At each end of a servo motor's magnet rotor, something must stop the outer magnets from creeping along the shaft and offer metal that can be drilled away in balancing. The shaft's seat measures 34.05 mm and has 5 mm left beyond the rotor's core at each end; the magnets span radii of 27.35 to 30.8 mm, and the whole must pass a 63 mm stator bore. At the rear, two pegs of 4 mm, 1.2 mm high, stand out of the core at radius 22 mm, opposite each other. It turns at 3,300 rpm, warms by some 80 K, and is needed 4,000 times a year.

Steel against the magnets' ends would short-circuit part of their flux, so the ring is aluminium 6061-T6, which also drills easily. It is turned from thick-walled tube.

The outside is 60 mm. Inside its chamfer, that covers the magnets' ends up to a radius of 29.5 mm, and it passes the stator bore with 1.5 mm a side. The thickness is 5 mm, all that the seat offers, so there is as much metal as possible to drill for balance.

The 34 mm bore is shrunk on with 0.05 mm. Warming by 80 K costs about 0.03 mm of that, so the ring is bonded to the core as well.

Two 4.5 mm holes at radius 22 mm take the core's pegs. They go right through, so the same ring serves at both ends either way round. The edges are broken by 0.5 mm.

The part in build123d (millimetres):

```python
"""Balance ring. The rear one's holes take the last core's pegs."""

from build123d import *

LEAD_IN = 0.5
CORE_SEAT_D = 34
PEG_R = 22
PEG_HOLE = 4.5
RING_D, RING_T = 60, 5
UP = (Align.CENTER, Align.CENTER, Align.MIN)


def outline(points, plane=Plane.XY):
    """A face through the corners (u, v) or (u, v, corner radius)."""
    with BuildSketch(plane) as sketch:
        with BuildLine():
            FilletPolyline(*[p[:2] for p in points], radius=[p[2] if len(p) > 2 else 0 for p in points], close=True)
        make_face()
    return sketch.sketch


def section(points):
    """The half section of a round piece, corners as (diameter, z) or (diameter, z, corner radius)."""
    return outline([(d / 2, *rest) for d, *rest in points], Plane.XZ)


def ring(outer, inner, z0, z1, edge=0.0):
    """The half section of a plain ring, with its edges broken."""
    if not edge:
        return [(inner, z0), (outer, z0), (outer, z1), (inner, z1)]
    return [(inner, z0 + edge), (inner + 2 * edge, z0), (outer - 2 * edge, z0), (outer, z0 + edge),
            (outer, z1 - edge), (outer - 2 * edge, z1), (inner + 2 * edge, z1), (inner, z1 - edge)]


with BuildPart() as part:
    revolve(section(ring(RING_D, CORE_SEAT_D, 0, RING_T, LEAD_IN)), Axis.Z)
    with PolarLocations(PEG_R, 2):
        Cylinder(PEG_HOLE / 2, RING_T, align=UP, mode=Mode.SUBTRACT)

result = part.part
```
